The electrics of an outdoor water gate sit in a tray under a drop-on cover. This part seals the two to IP65, and must reseal after every service. 200 a year. Sizes are about the head's centre.

- Tray rim: 3 mm thick, 413.6 × 133.6 outside, square corners.
- Cover: 417.6 × 137.6 inside, so it may sit 2 mm off centre either way.
- A flat ledge, 10 mm wide, runs round inside the cover. With the cover seated on its pillars, the ledge is 4 mm above the rim.
- The pillars stand at (±92, ±54), 8 mm across flats, with their flats along the long sides.
- The seal must stay with the cover when that is lifted off.
- Heat, frost and damp.

The rim is a bare sheet edge and the cover can shift, so the seal has to be soft and wide, not a profile that needs aiming. I use closed-cell EPDM sponge with an adhesive back, cut in one piece so that no corner has a joint.

It is 6 mm thick. The 4 mm gap squeezes it by a third, and the pillars, not the screws, set that.

The frame is 417.5 × 137.5 outside and 10 wide, the same as the ledge it sticks to. With the cover centred, the rim presses 2 mm in from the outer edge and 5 mm from the inner one, so a 2 mm shift either way keeps it on the sponge. A wider band would foul the pillars: the inner edge passes them by 0.75 mm.

The model, in FreeCAD:

```python
"""Cover gasket."""

import FreeCAD as App
import Part
from FreeCAD import Vector

SKIN = 1.2
HEAD_L = 420
HEAD_D = 140
LEDGE_W = 10
LEDGE_PLAY = 0.1
COVER_GASKET_T = 6


def centred_box(length, width, height):
    return Part.makeBox(length, width, height, Vector(-length / 2, -width / 2, 0))


long, wide = HEAD_L - 2 * SKIN - LEDGE_PLAY, HEAD_D - 2 * SKIN - LEDGE_PLAY

opening = centred_box(long - 2 * LEDGE_W, wide - 2 * LEDGE_W, COVER_GASKET_T)
corners = [e for e in opening.Edges if e.BoundBox.ZLength > COVER_GASKET_T / 2]
opening = opening.makeFillet(3, corners)

gasket = centred_box(long, wide, COVER_GASKET_T).cut(opening)

result = gasket
Part.show(result)
```
